- Links a crawler to its tether, for towing and for hauling it out dead.
- Datum: y = 0 at the swivel pin's axis, y negative toward the tether; z = 0 on the bar's underside.
- Knuckle: 23.6 mm wide, reaching back to y = −36. Two 6 mm stainless lugs flank it at x = ±12 to ±18 and are welded on. Their pin lies at y = −26, z = 20, and the bar pitches on it.
- Tether drum: 54 mm across, stands on the bar at y = −140, with four M5 threads on a 32 mm circle at 45°. The tether leaves it 22 mm above its foot.
- Two M8 eye bolts at x = ±48, y = −103, with 9 mm of thread to spare for the bar.
- Pull: 2 kN, where the winch slips.
- Wet, rusty pipe. Six a year.

The pull runs above the bar, from the lugs' pin to the tether, so bending over the thickness decides, not tension. A 10 mm plate of 304 welds to the stainless lugs, needs no paint where the tether rubs, and gives the eye bolts their full thread. It is laser cut, drilled in a jig, and passivated after welding.

The middle is open, and two legs about 11 mm wide are left beside the opening. There the pull lies 18 mm above mid-thickness: 2 kN x 18 mm / 367 mm³ = 98 MPa. Tension adds 9 MPa and the legs' outward bow about 40. Some 150 MPa in all stays below the 205 MPa yield, but a stronger winch would bend the bar.

A notch 24 mm wide and open to the front clears the knuckle by 0.2 mm a side. The drum's screws are countersunk from below, so the underside stays smooth.

The model, in CadQuery:

```python
"""Drawbar."""

from math import hypot
import cadquery as cq

CLEARANCE = {2: 2.4, 2.5: 2.9, 3: 3.4, 4: 4.5, 5: 5.5, 6: 6.6, 8: 9}
SOCKET_HEAD = 2.24
BEAM_W = 36
DRAWBAR_T = 10
EYE_AT = (48, -103)
PITCH_PIN = (-26, 20)
LUG_T = 6
NOTCH_Y = -38
DRUM_Y = -140


def mirrored(*right):
    """A plate from the right half of its polygon, whose corners are (x, y) or (x, y, radius)."""
    points = [c[:2] for c in right] + [(-c[0], c[1]) for c in reversed(right)]
    plate = cq.Workplane("XY").polyline(points).close().extrude(DRAWBAR_T)
    for x, y, *radius in right:
        if radius:
            plate = (
                plate.edges("|Z")
                .filter(lambda e: hypot(abs(e.Center().x) - x, e.Center().y - y) < 0.01)
                .fillet(radius[0])
            )
    return plate


LUG_X = BEAM_W / 2 - LUG_T


def make_drawbar():
    eye_x, eye_y = EYE_AT
    bar = mirrored(
        (LUG_X, NOTCH_Y, 1),
        (LUG_X, PITCH_PIN[0]),
        (22, PITCH_PIN[0], 4),
        (36, -34, 4),
        (54, -64, 4),
        (eye_x + 11, eye_y - 6, 10),
        (26, DRUM_Y - 26, 14),
    )
    window = mirrored((36, -108, 4), (36, -88, 6), (43, -67, 4), (30, -46, 4))
    return (
        bar.cut(window)
        .faces(">Z").workplane(origin=(0, eye_y, DRAWBAR_T))
        .pushPoints([(eye_x, 0), (-eye_x, 0)])
        .hole(8)
        .faces("<Z").workplane(origin=(0, DRUM_Y, 0))
        .polarArray(16, 45, 360, 4)
        .cskHole(CLEARANCE[5], SOCKET_HEAD * 5, 90)
    )


result = make_drawbar()
```
